The moving part of a chair actuator: it rides an anodised aluminium rail, is driven by a screw, and pushes the linkage either way, with 800 N at 43 mm/s or lightly loaded at 55 mm/s. Datum: the screw's axis, x along it, y across, z up.

- Screw: Tr 14 × 16 (P4), right hand, greased.
- Rail: 35 mm wide, z 2.5 to 20, top corners R4, open below; 20.4 mm free inside.
- Strip: 35 mm wide, z −3 to −13.3. Only the side slots between rail and strip are open.
- Linkage: a plate on each side, faces at y = ±44, 26 mm high, with two 6.3 mm thread-forming screws at z 0, x −9.5 and 11.5.
- Limit switches: rollers of 1.6 mm radius at z 13.4, centred at y −4.0 when free and tripped at y −2.6. Trip each 13.9 mm ahead of the datum, and hold it for 5 mm.

100,000 a year.

Acetal slides well on both steel and anodised aluminium, so nut and slider can be one moulding, with the four starts cut afterwards.

The body wraps the rail with 0.23 mm of clearance in the middle and 0.44 at the ends, because the tunnel is drafted both ways. The nut is a sleeve on two webs, 3.6 mm thick and 40 mm long, that pass the side slots. Each carries 400 N, or 400 / 144 = 2.8 MPa in shear. With 30 mm of thread, flank pressure is about 1.6 MPa.

Each wing has two bosses with 5.5 mm holes, 23.5 mm deep, for the linkage screws. Ribs spread their load while the walls stay thin. Lips 1.5 mm high keep the plate from turning.

A fin on the sleeve rises to z = 15.7. Its sloped ends trip each switch at 13.9 mm, and the fin holds it over for 28 mm of travel.

The model, in build123d:

```python
"""Carriage."""

from functools import cache
from math import radians, tan
from build123d import *

DRAFT, FINE_DRAFT = 1, 0.6
WALL, RIB = 2.5, 2
RAIL_HALF, RAIL_TOP, RAIL_BOTTOM, RAIL_R = 17.5, 20, 2.5, 4
SCREW_D = 14
PITCH = 4
STARTS = 4
FLANK = 15
LEAD = PITCH * STARTS
SCREW_FLANK_D = SCREW_D - PITCH / 2
SCREW_TIP_X = -430.5
NUT_BORE, NUT_MAJOR, NUT_PLAY, NUT_L = 10.5, 14.5, 0.3, 30
CARRIAGE_X, CARRIAGE_L, WING_Y, WING_Z = -397, 40, 44, 15.4
LIP, LIP_Z, SLANT_Y, SLANT_Z = 1.5, 13.2, 37, -3.6
BRIDGE_Z, SPINE_Z, RIDGE_Z, RIDGE_FLAT, RIDGE_FOOT, RIDGES = 23.3, 24.5, 25.2, 9, 40, 5
BOSSES = [(-9.5, 14.4), (11.5, 10.4)]  # place along the rail, diameter
LINK_HOLE, LINK_HOLE_L, MID_RIB_X, STAR_RIB = 5.5, 23.5, 1.4, 1.5  # holes for the linkage's ST6.3 screws
SLIDE_GAP, WEB_T, SLEEVE_D, END_POCKET = 0.45, 3.6, 18.4, 4
CAM_BACK, CAM_LOW, CAM_HIGH, CAM_TOP, CAM_FLAT, CAM_FOOT = -7.1, -6.1, -3.2, 15.5, 11, 19  # holds a limit switch over for 28 mm; the shorted motor stops in 2
ON_FLOOR = (Align.CENTER, Align.CENTER, Align.MIN)


def slope(length, angle=FINE_DRAFT):
    """What a face draws in over that length."""
    return length * tan(radians(angle))


def drafted(sketch, depth, angle, plane=Plane.XY):
    """The sketch as a solid that stands on the plane and narrows by the draft angle."""
    prisms = []
    for face in sketch.faces():
        with BuildPart() as prism:
            extrude(face, amount=depth, dir=(0, 0, 1))
            draft(prism.faces().filter_by(Plane.XY, reverse=True), Plane.XY, angle)
        prisms.append(prism.solid().moved(plane.location))
    return Part(prisms)


def softened(sketch, radius):
    """The sketch with its pointed corners rounded, so that the steel which forms it has no knife edges."""
    with BuildSketch() as area:
        for face in sketch.faces():
            add(Face(face.outer_wire().offset_2d(-radius).offset_2d(radius)))
    return area.sketch


def patch(u0, u1, v0, v1, radius=0):
    """A rectangle given by its sides."""
    with BuildSketch() as area:
        with Locations(((u0 + u1) / 2, (v0 + v1) / 2)):
            if radius:
                RectangleRounded(abs(u1 - u0), abs(v1 - v0), radius)
            else:
                Rectangle(abs(u1 - u0), abs(v1 - v0))
    return area.sketch


def outline(*corners):
    """A polygon; a third number rounds its corner."""
    with BuildSketch() as area:
        Polygon(*[c[:2] for c in corners], align=None)
        for u, v, radius in (c for c in corners if len(c) == 3):
            fillet(area.vertices().sort_by_distance((u, v, 0))[0], radius)
    return area.sketch


def both_sides(*corners):
    """An outline that is symmetric about the upright axis, from the corners of its right half."""
    return outline(*corners, *[(-c[0], *c[1:]) for c in reversed(corners) if c[0]])


def turned(*corners, axis=Axis.Z):
    """A solid of revolution from (radius, place along the axis) corners."""
    plane = Plane(origin=axis.position, x_dir=Plane(axis.position, z_dir=axis.direction).x_dir, z_dir=axis.direction)
    with BuildPart() as body:
        with BuildSketch(Plane.XZ):
            add(outline(*corners))
        revolve(axis=Axis.Z)
    return body.part.moved(plane.location)


def groove_width(d, flank_d, width, flank):
    """The width at diameter d of a thread groove that is so wide at its flank diameter."""
    return width + (d - flank_d) * tan(radians(flank))


def groove_turn(d0, w0, d1, w1, lead):
    """One right-hand turn of a thread groove about Z, from +X at z = 0."""
    with BuildPart() as turn:
        with BuildLine() as path:
            Helix(lead, lead, d0 / 2)
        with BuildSketch(Plane.XZ):
            Polygon((d0 / 2, -w0 / 2), (d1 / 2, -w1 / 2), (d1 / 2, w1 / 2), (d0 / 2, w0 / 2), align=None)
        sweep(path=path.line, is_frenet=True)
    return turn.part


def toward_tip(x):
    """A plane across the track that faces the screw's free end."""
    return Plane(origin=(x, 0, 0), x_dir=(0, -1, 0), z_dir=(-1, 0, 0))


def on_screw(x):
    """The distance of a place from the screw's free tip."""
    return x - SCREW_TIP_X


def wing_pockets():
    """The star of ribs round each linkage boss, on the wing's face."""
    half, top = CARRIAGE_L / 2 - RIB, LIP_Z
    cells = [(-half, MID_RIB_X - STAR_RIB / 2), (MID_RIB_X + STAR_RIB / 2, half)]
    with BuildSketch() as pockets:
        for (x0, x1), (x, d) in zip(cells, BOSSES):
            add(patch(x0, x1, -top, top))
            with BuildSketch(mode=Mode.SUBTRACT):
                with Locations((x, 0)):
                    Circle(d / 2)
                    Rectangle(RIB, 2 * top)
                add(patch(x0, x, -RIB / 2, RIB / 2) if x - x0 - d / 2 > RIB else patch(x0, x, -d / 4, d / 4))
                add(patch(x, x1, -RIB / 2, RIB / 2) if x1 - x - d / 2 > RIB else patch(x, x1, -d / 4, d / 4))
                for corner in [Vector(u, v) for u in (x0, x1) for v in (top, -top)]:
                    way = corner - Vector(x, 0)
                    with Locations((x, 0)):
                        Rectangle(way.length + 1, STAR_RIB, rotation=Vector(1, 0).get_signed_angle(way, Vector(0, 0, 1)), align=(Align.MIN, Align.CENTER))
    return softened(pockets.sketch, 0.8)


def tunnel_section():
    """The way for rail and strip through the carriage, at its end faces; the nut sleeve hangs between them on two webs."""
    side, web = RAIL_HALF + SLIDE_GAP, RAIL_BOTTOM - SLIDE_GAP
    with BuildSketch() as tunnel:
        add(both_sides((side, web, 0.6), (side, RAIL_TOP + SLIDE_GAP, RAIL_R + SLIDE_GAP)))
        add(both_sides((SLANT_Y, -2 * WING_Z), (SLANT_Y, -WING_Z - 0.3), (side + 0.3, SLANT_Z, 1), (side + 0.3, web - WEB_T, 0.6)))
        Circle(SLEEVE_D / 2 - slope(CARRIAGE_L / 2), mode=Mode.SUBTRACT)
    return tunnel.sketch


def carriage_tunnel(past=0):
    """The tunnel, narrowest in the middle; past runs it on beyond both end faces."""
    reach = CARRIAGE_L / 2 + 1
    with BuildPart() as tunnel:
        add(drafted(tunnel_section(), reach, FINE_DRAFT, toward_tip(reach)))
        if past:
            extrude(tunnel.faces().group_by(Axis.X)[-1], amount=past)
        mirror(about=Plane.YZ)
    return tunnel.part


def switch_ramp():
    # a fin on the nut sleeve presses a limit switch at each end of the stroke
    foot = SLEEVE_D / 4
    with BuildPart() as ramp:
        with BuildSketch(Plane.XY.offset(foot)):
            add(both_sides((0, CAM_BACK - slope(CAM_FOOT)), (CAM_FOOT, CAM_BACK), (CAM_FOOT, CAM_LOW), (CAM_FLAT, CAM_HIGH), (0, CAM_HIGH + slope(CAM_FLAT))))
        extrude(amount=CAM_TOP)
        with BuildSketch(Plane.XZ):
            add(both_sides((CAM_FOOT + 1, 0), (CAM_FOOT + 1, CAM_TOP), (0, CAM_TOP + slope(CAM_FOOT + 1))))
        extrude(amount=SLEEVE_D, both=True, mode=Mode.INTERSECT)
    return ramp.part


def end_pockets(past=0):
    # they core out the end wall where it meets the large bosses
    start, side = -CARRIAGE_L / 2 - 1, RAIL_HALF + SLIDE_GAP + RIB
    with BuildPart() as pockets:
        add(drafted(patch(side, WING_Y - WALL, -RIB, RIB, 1.5), END_POCKET + 1, DRAFT, Plane.YZ.offset(start)))
        if past:
            extrude(pockets.faces().sort_by(Axis.X)[0], amount=past)
        mirror(about=Plane.XZ)
    return pockets.part


@cache
def carriage_blank():
    """The moulding, from its middle on the screw's axis."""
    half, out, side = CARRIAGE_L / 2, WING_Y + LIP, RAIL_HALF + SLIDE_GAP + RIB
    face = Plane((0, -WING_Y, 0), x_dir=(1, 0, 0), z_dir=(0, 1, 0))  # on it, up is -z
    root = WING_Z + slope(out - side)
    pitch = (CARRIAGE_L - RIB) / (RIDGES - 1)
    with BuildPart() as wrap:
        with BuildSketch(Plane.YZ):
            add(both_sides((0, -WING_Z - slope(out)), (out, -WING_Z), (out, WING_Z), (side, root, 0.8), (side, BRIDGE_Z - slope(side), RAIL_R + RIB),
                           (RIB / 2, BRIDGE_Z), (RIB / 2, SPINE_Z), (0, SPINE_Z + slope(RIB / 2))))
        extrude(amount=CARRIAGE_L, both=True)
    with BuildPart() as ridges:
        with BuildSketch(Plane.YZ):
            add(both_sides((RIDGE_FOOT, WING_Z - 1), (RIDGE_FOOT, WING_Z), (RIDGE_FLAT, RIDGE_Z, 12), (0, RIDGE_Z + slope(RIDGE_FLAT))))
        extrude(amount=CARRIAGE_L, both=True)
        with BuildSketch() as blades:
            with GridLocations(pitch, 0, RIDGES, 1):
                Rectangle(RIB + 2 * slope(WING_Y), 3 * RIDGE_Z)
        add(drafted(blades.sketch, out, FINE_DRAFT, Plane.XZ), mode=Mode.INTERSECT)
    with BuildPart() as pockets:
        add(drafted(wing_pockets(), WING_Y - side, FINE_DRAFT, face))
        with BuildSketch(Plane.YZ):
            add(outline((-out, WING_Z), (-out, -WING_Z), (-SLANT_Y - 2.8, -WING_Z), (-side, SLANT_Z + 1), (-side, WING_Z)))
        extrude(amount=CARRIAGE_L, both=True, mode=Mode.INTERSECT)
    with BuildPart() as carriage:
        add(drafted(patch(-half - slope(WING_Y), half + slope(WING_Y), -2 * RIDGE_Z, 2 * RIDGE_Z), out, FINE_DRAFT, Plane.XZ))
        add(wrap.part, mode=Mode.INTERSECT)
        add(ridges.part)
        # the linkage plate lies between two lips
        with BuildSketch(face):
            Rectangle(2 * CARRIAGE_L, 2 * LIP_Z + 0.4)
        extrude(amount=-LIP, mode=Mode.SUBTRACT)
        add(pockets.part, mode=Mode.SUBTRACT)
        with Locations(*[face * Location((x, 0, 0)) for x, _ in BOSSES]):
            Cone(LINK_HOLE / 2, LINK_HOLE / 2 - slope(LINK_HOLE_L), LINK_HOLE_L, align=ON_FLOOR, mode=Mode.SUBTRACT)
        mirror(about=Plane.XZ)
        add([carriage_tunnel(), end_pockets()], mode=Mode.SUBTRACT)
        add(switch_ramp())
        # core hole for the thread, with a lead-in at each end
        end, nut, mouth = half + 1, NUT_L / 2, NUT_MAJOR / 2 + 0.15
        add(turned((0, -end), (mouth + 0.1, -end), (mouth, -nut), (NUT_BORE / 2, -nut), (NUT_BORE / 2, nut), (mouth, nut), (mouth + 0.1, end), (0, end), axis=Axis.X), mode=Mode.SUBTRACT)
    return carriage.part


def nut_groove_width(d):
    return groove_width(d, SCREW_FLANK_D, PITCH / 2 + NUT_PLAY, -FLANK)


NUT_PHASE = (PITCH / 2 - on_screw(CARRIAGE_X)) % PITCH  # where a groove of the nut crosses -Z

groove = groove_turn(*[v for d in (NUT_BORE - 0.4, NUT_MAJOR) for v in (d, nut_groove_width(d))], LEAD)
turns = int(NUT_L / 2 / PITCH) + 1
with BuildPart() as carriage:
    add(carriage_blank())
    with Locations(*[Location((NUT_PHASE + k * PITCH, 0, 0), (0, 90, 0)) for k in range(-turns - STARTS, turns)]):
        add(groove, mode=Mode.SUBTRACT)

result = carriage.part
```
